The tilt housing is the frame of the robot's hand. It swings 125° each way about the wrist and holds the last reducer. Origin at the wrist centre, x forward, y left along the tilt axis.

It straddles a 92 mm barrel whose right end is at y = -44. Behind the barrel, the wrist's neck runs back along x, 74 mm thick, and flares from x = -96. Tilt reducer, right: flange of 166 mm seats at y = -66, pilot 132 mm reaching in to y = -48, twenty M5 on a 152 mm circle, the first 9° off the x axis, and a 6 mm dowel at x = 76, z = 0. Gear case, left: seats at y = 66, 44 mm spigot on x = 84 reaching in to y = 24, M6 screws at x = 68 and 88, z = ±60, 6 mm dowels at x = 78, z = ±60. Tool reducer, front: 132 mm square at x = 110, 44 mm pilot 3 long, three M6 per corner, 10° apart on a 146 mm circle, and a 6 mm dowel at y = -55, z = 0. Two 41 mm bevel gears mesh at x = 84, where the axes cross, and run in grease.

Load: 687 N, 325 mm ahead. Coolant spray. It hangs at the arm's far end, so keep it light. 1,500 a year.

Seats on both sides and in front of the barrel that it swings about call for a compact casting. A356 keeps it light at the far end of the arm, and sand casting with milling from five directions suits 1,500 a year.

The right cheek is a ring 20 mm thick, 166 mm outside and 132 inside. Its 17 mm of width carries the M5 threads, 14.6 mm deep. The inner faces start 46 mm from the middle, 2 mm clear of the barrel's right end, and open with draft. The left cheek starts ahead of the tilt axis and carries the gear case.

A solid block joins the cheeks in front and slopes away at the back, to pass the wrist's neck at full tilt. The cast slopes alone would do so by only 0.6 mm, between two raw faces that can each be a millimetre out, so they could touch. A band 50 mm wide down the middle of each slope is therefore milled 1.5 mm below the cast face. That leaves 1.5 mm at the band's sharp outer edge, and only the neck's face is still raw there. The bands take two of the five directions of milling. Two 44 mm pockets cross in the block: they take the gear case's spigot and the tool reducer's pilot, and leave the bevels about 1.7 mm all round. Grease ports enter from top and bottom, at x = 102, which keeps 2.2 mm between their threads and the bands. The gear case's two dowel holes are reamed at assembly, through the case.

The part in build123d (millimetres):

```python
"""Tilt housing."""

import math
from functools import cache
from typing import NamedTuple
from build123d import *

FOREARM = 1045  # the elbow's axis to the wrist centre
STOCK = 3  # left on castings where they are machined
DRAFT = 1.1  # degrees, on their walls that the pattern forms
FOREARM_END = FOREARM - 190


def facing(way, at=(0, 0, 0), x_dir=None):
    """The plane through a point that looks along "+x", "-y", ..."""
    normal = Vector(*(float(way[0] + "1") * (way[1] == axis) for axis in "xyz"))
    return Plane(at, x_dir or ((0, 1, 0) if way[1] == "x" else (1, 0, 0)), normal)


def beside(plane, x=0, y=0, z=0, spin=0):
    return Plane(plane.location * Pos(x, y, z) * Rot(0, 0, spin))


def polar(r, angle):
    return r * math.cos(math.radians(angle)), r * math.sin(math.radians(angle))


def circle_of(r, count, first=0):
    return [polar(r, first + 360 * k / count) for k in range(count)]


def rod(d, z0, z1, plane=Plane.XY, at=(0, 0)):
    return Solid.make_cylinder(d / 2, abs(z1 - z0), beside(plane, *at, min(z0, z1)))


def outline(corners):
    """A closed wire through corners (x, y) or (x, y, fillet radius)."""
    points, edges, ends = [Vector(c[0], c[1]) for c in corners], [], []
    for k, corner in enumerate(corners):
        p, r = points[k], corner[2] if len(corner) > 2 else 0
        a, b = (points[k - 1] - p).normalized(), (points[(k + 1) % len(points)] - p).normalized()
        half = math.radians(a.get_angle(b)) / 2
        run = r / math.tan(half)
        ends.append((p + a * run, p + (a + b).normalized() * (r / math.sin(half) - r) if r else None, p + b * run))
    for (start, middle, end), after in zip(ends, ends[1:] + ends[:1]):
        if middle is not None:
            edges.append(Edge.make_three_point_arc(start, middle, end))
        if (after[0] - end).length > 1e-6:
            edges.append(Edge.make_line(end, after[0]))
    return Wire(edges)


def oblong(w, h, r, at=(0, 0)):
    return [(at[0] + i * w / 2, at[1] + j * h / 2, r) for i, j in ((-1, -1), (1, -1), (1, 1), (-1, 1))]


def slab(corners, z0, z1, plane=Plane.XY):
    return Solid.extrude(plane.offset(z0) * Face(corners if isinstance(corners, Wire) else outline(corners)), plane.z_dir * (z1 - z0))


def drawn_back(corners, step):
    """Anticlockwise corners, moved inward."""
    points, out = [Vector(c[0], c[1]) for c in corners], []
    for k, corner in enumerate(corners):
        a, b = (points[k] - points[k - 1]).normalized(), (points[(k + 1) % len(points)] - points[k]).normalized()
        p = points[k] + Vector(-a.Y - b.Y, a.X + b.X) * (step / (1 + a.dot(b)))
        out.append((p.X, p.Y, max(corner[2] - step * math.copysign(1, a.cross(b).Z), 3) if len(corner) > 2 and corner[2] else 0))
    return out


def drafted(corners, z0, z1, degrees=1.5, plane=Plane.XY):
    """A slab that narrows from z0 toward z1; its corners run anticlockwise."""
    top = drawn_back(corners, abs(z1 - z0) * math.tan(math.radians(degrees)))
    return Solid.make_loft([plane.offset(z0) * outline(corners), plane.offset(z1) * outline(top)], ruled=True)


def parted(corners, height, plane=Plane.XY):
    """A slab that narrows both ways from the mould's parting."""
    return drafted(corners, 0, height, DRAFT, plane) + drafted(corners, 0, -height, DRAFT, plane)


def chamfered(profile):
    """Corners (radius, z); a third number chamfers that corner."""
    out = []
    for k, corner in enumerate(profile):
        p = Vector(corner[:2])
        ways = [(Vector(profile[i % len(profile)][:2]) - p).normalized() for i in (k - 1, k + 1)]
        out += [(q.X, q.Y) for q in ([p + way * corner[2] for way in ways] if len(corner) > 2 and corner[2] else [p])]
    return out


def half_section(profile):
    """The sketch that is revolved about z."""
    return Plane.XZ * Face(outline(chamfered(profile)))


def spun(profile, plane=Plane.XY):
    return plane * Solid.revolve(half_section(profile), 360, Axis.Z)


PITCH = {3: 0.5, 4: 0.7, 5: 0.8, 6: 1, 8: 1.25, 10: 1.5, 12: 1.75, 20: 2.5}
CLEARANCE = {3: 3.4, 4: 4.5, 5: 5.5, 6: 6.6, 8: 9, 10: 11, 12: 13.5, 20: 24}
HEAD = {3: 5.5, 4: 7, 5: 8.5, 6: 10, 8: 13, 10: 16, 12: 18, 20: 30}
POINT = 0.3  # a drill's point, over its diameter
LEAD = 0.8  # lead-in chamfer of a seat
SPOT_FACE = 1.5
FIT = 0.04


class Seat(NamedTuple):
    """A round cut that stands on its floor. With mouth, it is a fit that has a lead-in at that height."""
    plane: Plane
    d: float
    height: float
    mouth: float = 0

    def tools(self):
        r = self.d / 2
        wall = [(r, self.mouth - LEAD), (r + LEAD, self.mouth), (r + LEAD, self.height)] if self.mouth else [(r, self.height)]
        return [spun([(0, 0), (r, 0), *wall, (0, self.height)], self.plane)]


class Flat(NamedTuple):
    """A face that is milled off within an outline, round an island (x, y, diameter) if it has one."""
    plane: Plane
    corners: list
    height: float = STOCK + 1
    island: tuple = ()

    def tools(self):
        tool = slab(self.corners, 0, self.height, self.plane)
        return [tool - rod(self.island[2], -1, self.height + 1, self.plane, self.island[:2]) if self.island else tool]


class Holes(NamedTuple):
    """Holes that go in at a plane: "drilled", "tapped", "reamed", or "sunk" with a flat floor."""
    plane: Plane
    points: list
    d: float
    depth: float
    kind: str = "drilled"
    above: float = 1

    def drill(self):
        """The drill's diameter, and how deep its full diameter goes."""
        if self.kind == "tapped":
            return round(self.d - PITCH[self.d] + 0.01, 1), self.depth + 2 * PITCH[self.d]
        return (self.d - 0.2, self.depth + 1) if self.kind == "reamed" else (self.d, self.depth)

    def piloted(self):
        """The same holes as the drill leaves them."""
        d, depth = self.drill()
        return self._replace(d=d, depth=depth, kind="drilled")

    def tools(self):
        (d, depth), r = self.drill(), self.d / 2
        floor = [(0, -depth)] if self.kind == "sunk" else [(0, -depth - POINT * d), *([(d / 2, -depth), (d / 2, -self.depth)] if d < self.d else [])]
        tool = spun([*floor, (r, -self.depth), (r, self.above), (0, self.above)])
        return [tool.moved(self.plane.location * Pos(*p)) for p in self.points]

    def threads(self):
        return [{"male": False, "d": self.d, "pitch": PITCH[self.d], "from": self.plane.from_local_coords((*p, 0)), "to": self.plane.from_local_coords((*p, -self.depth))} for p in self.points]


class Screws(NamedTuple):
    """Cap screws whose heads bear on a plane, and that pass through grip before their thread holds."""
    plane: Plane
    points: list
    size: int
    length: int
    grip: float
    locked: bool = False

    def through(self, depth=None):
        return Holes(self.plane, self.points, CLEARANCE[self.size], (depth or self.grip) + 0.5)

    def sunk(self, depth):
        return Holes(self.plane.offset(depth), self.points, HEAD[self.size] + 1, depth, "sunk")

    def tapped(self, depth=None):
        return Holes(self.plane.offset(-self.grip), self.points, self.size, depth or self.length - self.grip + 2 * PITCH[self.size], "tapped")

    def spot_faced(self, d=None):
        return Holes(self.plane.offset(SPOT_FACE), self.points, d or HEAD[self.size] + 2, SPOT_FACE, "sunk", STOCK)


class Dowels(NamedTuple):
    plane: Plane
    points: list
    d: int
    length: int

    def reamed(self):
        return Holes(self.plane, self.points, self.d, self.length / 2, "reamed")

    def slots(self):
        """In a reducer, which its pilot centres: they point at its axis."""
        wide = self.d + FIT / 2
        return [slab(oblong(wide + 1, wide, wide / 2), 0, self.length / 2 + 1, beside(self.plane, x, y, spin=math.degrees(math.atan2(y, x)))) for x, y in self.points]


def zero_mark(plane):
    """A drilled dimple; two of them line up across a seam when the axis is at zero."""
    return Holes(plane, [(0, 0)], 3, 1)


GREASE_PLUG = 10
CROSS_X = 84  # from the tilt axis to the axis of the gear case's spigot
WRIST_REAR = FOREARM_END - FOREARM


def plug_hole(plane, depth):
    """A grease port: tapped for its plug, and drilled on into the chamber."""
    return [Holes(plane, [(0, 0)], GREASE_PLUG, 12, "tapped", 3), Holes(plane, [(0, 0)], 8, depth)]


FORWARD, LEFTWARD, RIGHTWARD = facing("+x"), facing("+y"), facing("-y")
WRIST_NECK = [(74, WRIST_REAR - STOCK), (74, -170, 8), (58, -150, 60), (44, -128, 80), (37, -105, 60), (37, 0)]  # radius, x
TILT_D, TILT_HALF, TILT_GAP, TILT_BORE, TILT_FRONT, TILT_POCKET = 166, 66, 46, 132, 110, 44
J5_CASE_END = 88
J5_CASE_SCREWS = Screws(RIGHTWARD.offset(J5_CASE_END), circle_of(76, 20, 9), 5, 35, J5_CASE_END - TILT_HALF)
J6_FLANGE = 12
J6_SCREWS = Screws(FORWARD.offset(TILT_FRONT + J6_FLANGE), [polar(73, a + b) for a in range(45, 360, 90) for b in (-10, 0, 10)], 6, 25, J6_FLANGE)
CASE_EAR = 12
CASE_SCREWS = Screws(LEFTWARD.offset(TILT_HALF + CASE_EAR), [(x, z) for x in (68, 88) for z in (-60, 60)], 6, 25, CASE_EAR)
CROSS_AXIS = beside(LEFTWARD, CROSS_X)
J5_CASE_DOWEL = Dowels(RIGHTWARD.offset(TILT_HALF), [(76, 0)], 6, 12)
J6_CASE_DOWEL = Dowels(FORWARD.offset(TILT_FRONT), [(-55, 0)], 6, 12)
CASE_DOWELS = Dowels(LEFTWARD.offset(TILT_HALF), [(78, -60), (78, 60)], 6, 20)  # drilled and reamed through both on the built wrist, once the bearing has centred the gear case on the tilt axis
J5_MARKS = [zero_mark(facing("-y", (-TILT_D / 2 - 6, -WRIST_NECK[-1][0], 0))), zero_mark(facing("-x", (-TILT_D / 2, -TILT_GAP - 5, 0)))]


@cache
def tilt_casting():
    half, front = TILT_HALF, TILT_FRONT + STOCK
    with BuildPart() as housing:
        add([rod(TILT_D, TILT_GAP, half + STOCK, RIGHTWARD), slab([(50, -half), (front, -half), (front, half), (50, half)], TILT_GAP, half + STOCK, RIGHTWARD)])
        add(slab([(56, -half, 8), (front, -half), (front, half), (56, half, 8), (48, 0, 60)], TILT_GAP, half + STOCK, LEFTWARD))
        add([drafted(oblong(400, 2 * TILT_GAP, 0), 0, end, -DRAFT) for end in (-TILT_D, TILT_D)], mode=Mode.SUBTRACT)
        add(slab([(55.7, 0), (56, -12.7, 4), (93, -half, 4), (front, -half), (front, half), (93, half, 4), (56, 12.7, 4)], -half - STOCK, half + STOCK, LEFTWARD))
        add(parted(oblong(2 * front, 2 * (half + STOCK), 0), TILT_D), mode=Mode.INTERSECT)
        add([rod(TILT_BORE - 2 * STOCK, TILT_GAP - 1, half + 9, RIGHTWARD), rod(TILT_POCKET - 2 * STOCK, -7, half + 9, CROSS_AXIS)], mode=Mode.SUBTRACT)
    return housing.part


TILT_PORTS = [facing("+z", (102, 0, TILT_HALF)), facing("-z", (102, 0, -TILT_HALF))]
TILT_SLOPES = [Plane((74.5, 0, side * 39.35), (0, 1, 0), Vector(-53.3, 0, side * 37).normalized()) for side in (1, -1)]  # the block's cast back, from x = 56, z = 12.7 to x = 93, z = 66
BAND_WIDTH, BAND_DEPTH = 50, 1.5  # milled down the middle of each slope, to clear the wrist's neck at full tilt
TILT_CUTS = [Flat(RIGHTWARD.offset(TILT_HALF), oblong(210, 176, 10, (15, 0))), Seat(RIGHTWARD.offset(TILT_GAP), TILT_BORE, TILT_HALF - TILT_GAP + 1, TILT_HALF - TILT_GAP), J5_CASE_SCREWS.tapped(),
             Flat(LEFTWARD.offset(TILT_HALF), oblong(90, 144, 4, (76, 0))), Seat(CROSS_AXIS.offset(-10), TILT_POCKET, TILT_HALF + 11, TILT_HALF + 10), CASE_SCREWS.tapped(),
             Flat(FORWARD.offset(TILT_FRONT), oblong(150, 150, 4)), Seat(FORWARD.offset(90), TILT_POCKET, TILT_FRONT - 89, TILT_FRONT - 90), J6_SCREWS.tapped(14.5),
             *[hole for port in TILT_PORTS for hole in plug_hole(port, 48)], J5_CASE_DOWEL.reamed(), J6_CASE_DOWEL.reamed(), J5_MARKS[1],
             *[Flat(slope.offset(-BAND_DEPTH), oblong(BAND_WIDTH, 130, BAND_WIDTH / 2)) for slope in TILT_SLOPES]]
blank = tilt_casting()
features = [*TILT_CUTS, CASE_DOWELS.reamed()]

with BuildPart() as piece:
    add(blank)
    for feature in features:
        add(feature.tools(), mode=Mode.SUBTRACT, clean=False)

result = piece.part
```
